At the nose of a small quadcopter a camera, 19 or 20 mm wide, must be held, cushioned in crashes and tilted by hand from 15 to 45° up. With the origin at the frame's centre on the lower plate, nose toward -y and sizes in mm, the camera pivots on M2 screws at y = -62.7, z = 12.5, with a second M2 screw on each side 5.5 mm below the pivot when level; knurled 5 mm standoffs rise at (±14.2, -54.6) to an upper plate, 2 mm thick, at z = 20, whose two prongs end near (±16, -70), the lower plate is open for the camera ahead of about y = -52, and 130 mm propellers turn about (±86.9, -75.4). The shop can't print flexible plastic, and makes 300 a year.

Cushioning calls for a soft material, so I choose TPU of 95 Shore A, injection moulded since it can't be printed here. One piece does the job: two pointed fangs round the standoffs, joined by a bridge 1.6 mm high that runs behind the camera, along the lower plate's front edge.

The eyes are 4.7 mm wide and stretch over the standoffs. The seats for the upper plate lie at 20.2 mm, so the plates squeeze the mount by 0.2 mm, and lips 1.8 mm high hold each prong sideways.

The cheeks are 19.5 mm apart, so they give 0.25 mm a side for either camera. The second screw swings in a curved slot from 8 to 88°. Screw heads sink into recesses and bear on 2.5 mm of cheek. The rims round them reach x = 20.3 and clear a propeller by 1.7 mm at rest.

The mould needs a slide on each side and one from the front. The fangs are solid and may show slight sinks.

The part in FreeCAD (millimetres):

```python
"""Camera mount. Two fangs and the bridge between them, in one piece."""

import math

import FreeCAD as App
import Part
from FreeCAD import Vector

PLATE_T = 2
BAY_H = 20
NOSE_POST = (14.2, -54.6)
M2_CLEAR = 2.2
LEAD_IN = 0.3  # at the mouths of the eyes
STANDOFF_D = 5
KNURL_DEPTH = 0.15
NOSE_LUG = [(20, -56.3, 2, 0), (17.3, -49.8, 1.5, 0)]
NOSE_BOW, NOSE_CORNER, NOSE_R = 32, (10.4, -52.4), 1.5  # the bay between the prongs, in which a 20 mm camera swings
TOP_SIDE = [(*NOSE_CORNER, NOSE_R, -22), (16, -70.5, 0.5, -14), (18.8, -60.3, 2, 0), *NOSE_LUG]
SQUEEZE = 0.2
MOUNT_H, EYE_D = BAY_H + SQUEEZE, STANDOFF_D - 2 * KNURL_DEPTH  # an eye closes to the root of the knurl
DRAFT = 0.5  # moulded, since the shop prints no TPU
SLOPE = math.tan(math.radians(DRAFT))
CAMERA_GAP = 19.5  # the cheeks give 0.25 each way, for standard 19 mm micro and 20 mm HD cameras
FANG_IN, FANG_OUT, FANG_WIDEST_Y = 10.2, 19.8, -62
FANG_TIP_X, FANG_TIP_R = 16.2, 0.4
FANG_H = BAY_H + PLATE_T
FANG_ROWS = [(0, -77.8, -57), (FANG_H / 2, -75.6, -57.5), (FANG_H, -72.1, -60)]  # z, tip's y, where the inner face turns
HEEL_R, HEEL_FROM, HEEL_TO = 3.8, 33, 172  # the fang's round back, about its standoff
LIP_END_OUT, LIP_END_IN = -60.5, -62.3
PIVOT_Y, PIVOT_Z, TILT_R = -62.7, 12.5, 5.5
TILT_MIN, TILT_MAX = 8, 88  # the camera's second screw, in degrees ahead of straight below the pivot
RECESS_D, CHEEK_T = 4.2, 2.5  # M2 heads bear on the cheek
RIM_X, RIM_R, RIM_DRAFT = 20.3, 2.7, 24  # raised round the recesses
BOSS_R, BOSS_DRAFT = 2.3, 15  # the flat that the camera bears on
BRIDGE_H, BRIDGE_EDGE_R, BRIDGE_BACK = 1.6, 0.8, (11.5, -47.8, 2, 0)
BRIDGE_BLEND_X, BRIDGE_BLEND_R = 13, 5
BRIDGE_CENTRE = (0, NOSE_CORNER[1] - math.sqrt(NOSE_BOW**2 - NOSE_CORNER[0] ** 2))
BRIDGE_FRONT_END, BRIDGE_BACK_END = 68, 55  # degrees round the plate's front edge, and round the standoff

ORIGIN, X, Z = Vector(0, 0, 0), Vector(1, 0, 0), Vector(0, 0, 1)


def pair(x, y):
    return [(-x, y), (x, y)]


def polar(centre, radius, degrees):
    return (centre[0] + radius * math.cos(math.radians(degrees)), centre[1] + radius * math.sin(math.radians(degrees)))


def left_of(start, end):
    return Vector(start.y - end.y, end.x - start.x, 0).normalize()


def make_side(start, end, bow):
    """A line, or an arc of radius bow that bulges to the left if bow is positive, else to the right."""
    if not bow:
        return Part.makeLine(start, end)
    half = (end - start).Length / 2
    sagitta = abs(bow) - math.sqrt(bow**2 - half**2)
    middle = (start + end) * 0.5 + left_of(start, end) * math.copysign(sagitta, bow)
    return Part.Arc(start, middle, end).toShape()


def nearest(point, start, end, bow):
    """The point of a side's line or circle nearest to the given one, and the normal there, to the left."""
    left = left_of(start, end)
    if not bow:
        return point - left * (point - start).dot(left), left
    half = (end - start).Length / 2
    centre = (start + end) * 0.5 - left * math.copysign(math.sqrt(bow**2 - half**2), bow)
    outward = (point - centre).normalize()
    return centre + outward * abs(bow), outward * math.copysign(1, bow)


def round_corner(before, after, radius):
    """Where the rounding between two sides starts and ends, and its bow."""
    centre = after[0]
    if not radius:
        return centre, centre, 0
    bow = 0
    for _ in range(12):
        (p, m), (q, n) = nearest(centre, *before), nearest(centre, *after)
        turn = m.x * n.y - m.y * n.x
        bow = -math.copysign(radius, turn)
        a, b = p.dot(m) - bow, q.dot(n) - bow
        centre = Vector((a * n.y - b * m.y) / turn, (b * m.x - a * n.x) / turn, 0)
    return nearest(centre, *before)[0], nearest(centre, *after)[0], bow


def outline(corners, z=0):
    """A wire of lines and arcs through the corners."""
    points = [Vector(corner[0], corner[1], 0) for corner in corners]
    sides = [(start, end, corner[3]) for start, end, corner in zip(points, points[1:] + points[:1], corners)]
    rounds = [round_corner(before, after, corner[2])
              for before, after, corner in zip(sides[-1:] + sides[:-1], sides, corners)]
    edges = []
    for this, following, side in zip(rounds, rounds[1:] + rounds[:1], sides):
        if this[2]:
            edges.append(make_side(*this))
        edges.append(make_side(this[1], following[0], side[2]))
    return Part.Wire(edges).translated(Vector(0, 0, z))


def both_sides(side, first_bow=0):
    """The corners of one half and of its mirror image; first_bow closes the outline at its start."""
    bows = [first_bow, *(corner[3] for corner in side[:-1])]
    return side + [(-x, y, radius, bow) for (x, y, radius, _), bow in zip(side, bows)][::-1]


def fang_section(z, tip_y, turn_y):
    """A lens round the nose standoff, pointed ahead."""
    def crown(across, along):
        return -(across**2 + along**2) / (2 * across)

    heel_r, inner_x = HEEL_R - z * SLOPE, FANG_IN + z * SLOPE
    (x1, y1), (x2, y2) = polar(NOSE_POST, heel_r, HEEL_FROM), polar(NOSE_POST, heel_r, HEEL_TO)
    return outline([
        (FANG_TIP_X, tip_y, FANG_TIP_R, crown(FANG_OUT - FANG_TIP_X, FANG_WIDEST_Y - tip_y)),
        (FANG_OUT, FANG_WIDEST_Y, 0, crown(FANG_OUT - x1, y1 - FANG_WIDEST_Y)), (x1, y1, 0, -heel_r), (x2, y2, 0, 0),
        (inner_x, turn_y, 0, crown(FANG_TIP_X - inner_x, turn_y - tip_y))], z)


def camera_plane(x):
    """Square to the tilt axis, with its origin on that axis."""
    return App.Placement(Vector(x, PIVOT_Y, PIVOT_Z), App.Rotation(Vector(1, 1, 1), 120)).toMatrix()


swing_from, swing_to = 270 - TILT_MAX, 270 - TILT_MIN
front = Vector(*polar((0, 0), TILT_R, swing_from), 0)
below = Vector(*polar((0, 0), TILT_R, swing_to), 0)


def tilt_slot(x, width):
    """The arc in which the camera's second screw swings."""
    r = width / 2
    return Part.Wire([
        Part.makeCircle(TILT_R + r, ORIGIN, Z, swing_from, swing_to),
        Part.makeCircle(r, below, Z, swing_to, swing_to + 180),
        Part.makeCircle(TILT_R - r, ORIGIN, Z, swing_from, swing_to),
        Part.makeCircle(r, front, Z, swing_from - 180, swing_from),
    ]).transformed(camera_plane(x))


def tilt_boss(x, margin):
    """The rounded sector round both camera screws."""
    above, behind = swing_from - 90, swing_to + 90
    return Part.Wire([
        Part.makeLine(Vector(*polar(ORIGIN, margin, above), 0), Vector(*polar(front, margin, above), 0)),
        Part.makeCircle(margin, front, Z, above, swing_from),
        Part.makeCircle(TILT_R + margin, ORIGIN, Z, swing_from, swing_to),
        Part.makeCircle(margin, below, Z, swing_to, behind),
        Part.makeLine(Vector(*polar(below, margin, behind), 0), Vector(*polar(ORIGIN, margin, behind), 0)),
        Part.makeCircle(margin, ORIGIN, Z, behind - 360, above),
    ]).transformed(camera_plane(x))


middle = (FANG_IN + FANG_OUT) / 2
rim_foot = RIM_R + (RIM_X - FANG_TIP_X) * math.tan(math.radians(RIM_DRAFT))
boss_foot = BOSS_R + (middle - CAMERA_GAP / 2) * math.tan(math.radians(BOSS_DRAFT))
fang = Part.makeLoft([fang_section(*row) for row in FANG_ROWS], True)
rim = Part.makeLoft([tilt_boss(FANG_TIP_X, rim_foot), tilt_boss(RIM_X, RIM_R)], True, True)
boss = Part.makeLoft([tilt_boss(CAMERA_GAP / 2, BOSS_R), tilt_boss(middle, boss_foot)], True, True)
fang = fang.fuse(rim).fuse(boss).removeSplitter()

recess_depth = RIM_X - CAMERA_GAP / 2 - CHEEK_T
recess_end_d = RECESS_D - 2 * recess_depth * SLOPE
fang = fang.cut(Part.makeCone(RECESS_D / 2, recess_end_d / 2, recess_depth, Vector(RIM_X, PIVOT_Y, PIVOT_Z), -X))
fang = fang.cut(Part.makeLoft([tilt_slot(RIM_X, RECESS_D), tilt_slot(RIM_X - recess_depth, recess_end_d)], True, True))
fang = fang.cut(Part.makeCylinder(M2_CLEAR / 2, RIM_X, Vector(0, PIVOT_Y, PIVOT_Z), X))
fang = fang.cut(Part.Face(tilt_slot(0, M2_CLEAR)).extrude(X * RIM_X))

# Seat for the top plate's prong, which leaves a lip on each side of it
seat_up = Vector(0, 0, FANG_H - MOUNT_H)
prong = Part.Face(outline(TOP_SIDE, MOUNT_H)).extrude(seat_up)
behind_lips = Part.Face(Part.makePolygon([Vector(x, y, MOUNT_H) for x, y in [
    (0, LIP_END_IN), (middle, LIP_END_IN), (middle, LIP_END_OUT), (2 * middle, LIP_END_OUT),
    (2 * middle, 0), (0, 0), (0, LIP_END_IN)]])).extrude(seat_up)
fang = fang.cut(prong.fuse(behind_lips).removeSplitter())

# Bridge along the main plate's front edge, which sweeps up into each fang
side = [(*polar(BRIDGE_CENTRE, NOSE_BOW, BRIDGE_FRONT_END), 0, 0), (*NOSE_POST, 0, 0),
        (*polar(NOSE_POST, HEEL_R - LEAD_IN, BRIDGE_BACK_END), 0, 0), BRIDGE_BACK]
bridge = Part.Face(outline(both_sides(side, NOSE_BOW))).extrude(Vector(0, 0, BRIDGE_H + BRIDGE_BLEND_R / 2))
bay = Part.makeBox(2 * BRIDGE_BLEND_X, -PIVOT_Y, BAY_H, Vector(-BRIDGE_BLEND_X, PIVOT_Y, BRIDGE_H))
bay = bay.makeFillet(BRIDGE_BLEND_R, [e for e in bay.Edges if e.BoundBox.YLength > -PIVOT_Y / 2])
bridge = bridge.cut(bay)
front_edge = Part.Vertex(Vector(0, BRIDGE_CENTRE[1] + NOSE_BOW, BRIDGE_H))
bridge = bridge.makeFillet(BRIDGE_EDGE_R, [min(bridge.Edges, key=lambda e: e.distToShape(front_edge)[0])])

mount = fang.fuse(fang.mirror(ORIGIN, X)).fuse(bridge).removeSplitter()
for x, y in pair(*NOSE_POST):
    mount = mount.cut(Part.makeCylinder(EYE_D / 2, FANG_H, Vector(x, y, 0)))
    mount = mount.cut(Part.makeCone(EYE_D / 2 + LEAD_IN, EYE_D / 2, LEAD_IN, Vector(x, y, 0)))

result = mount.removeSplitter()
Part.show(result)
```
